Live solder joints in a 200 V motor end only 1.8 mm above the ledge of an earthed aluminium bracket, and 3 mm through air is required. Design the barrier between them, for 50,000 motors a year and parts at up to 140 °C.

Heights are from the ledge, which is 51 to 53 mm in diameter. The bracket's floor lies 0.2 mm below it. A central boss is 32.6 mm across at its top, 4.5 mm up, and widens downwards at 5° a side. A plastic spigot with a 50 mm bore comes down to 0.4 mm above the ledge. The board that carries the joints has a 34 mm bore and spans 2.3 to 3.9 mm. Three M2 screw tips reach ledge height at 19 mm radius. The rotor turns 9 mm up.

The barrier must cover both floor and boss, and only 0.4 mm is free under the spigot. A moulded wall that thin and 52 mm wide would be hard to fill, so I form it hot from PPSU film, which is good for 180 °C.

It is a hat of 0.25 mm film. The 52.6 mm rim rests on the ledge with 0.15 mm left below the spigot, so any way outward through air has to pass under the spigot first. A 0.5 mm step, from 44 to 42 mm across, lifts the film over the screw tips. The collar follows the boss's 5° taper with 0.05 mm of play a side and stands 1.2 mm beyond its end, so air paths must climb over it. It keeps 0.2 mm to the board's bore at the tightest place and ends 3.3 mm short of the rotor. Bends have a 0.8 mm radius to limit thinning.

The model, in build123d:

```python
"""Bracket insulator."""

import math
from build123d import *

FLANGE_L = 10.5
FRAME_L = 50.5
BAND_L = 9
FRAME_Z = -FLANGE_L
BAND_Z = FRAME_Z - FRAME_L
BRACKET_Z = BAND_Z - BAND_L
REAR_BEARING_Z = -68
REGISTER_D = 53
REGISTER_DEPTH = 2.5  # its turned ledge carries the insulator's rim, under the band's spigot
REAR_BOSS_D, REAR_BOSS_DRAFT = 32.6, 5
REAR_BOSS_H = REAR_BEARING_Z - BRACKET_Z
FILM_T, FILM_R = 0.25, 0.8
FILM_OD = REGISTER_D - 0.4
FILM_PLAY, FILM_PROUD = 0.1, 1.2  # of its collar, round the bearing boss and beyond the boss's end
FILM_STEP = (42, 44, 0.5)  # top and foot diameter, height: clears the encoder screws' tips


def folded(points, thickness, radius, side):
    """The section of a strip, one face of which follows the points."""
    with BuildSketch() as section:
        with BuildLine():
            FilletPolyline(*points, radius=radius)
            offset(amount=thickness, side=side)
        make_face()
    return section.sketch


def rear_boss(z):
    """The diameter of the bracket's bearing boss at z."""
    return REAR_BOSS_D + 2 * (REAR_BOSS_H - z) * math.tan(math.radians(REAR_BOSS_DRAFT))


def film_line(high=REGISTER_DEPTH + REAR_BOSS_H + FILM_PROUD):
    """(radius, z) along the insulator's face toward the bracket: in from the rim, over the step and up the collar."""
    top_d, foot_d, step = FILM_STEP
    collar = [(rear_boss(z - REGISTER_DEPTH) + FILM_PLAY, z) for z in (step, high)]
    return [(d / 2, z) for d, z in [(FILM_OD, 0), (foot_d, 0), (top_d, step), *collar]]


with BuildPart() as insulator:
    revolve(Plane.XZ * folded(film_line(), FILM_T, FILM_R, Side.RIGHT), Axis.Z)

result = insulator.part
```
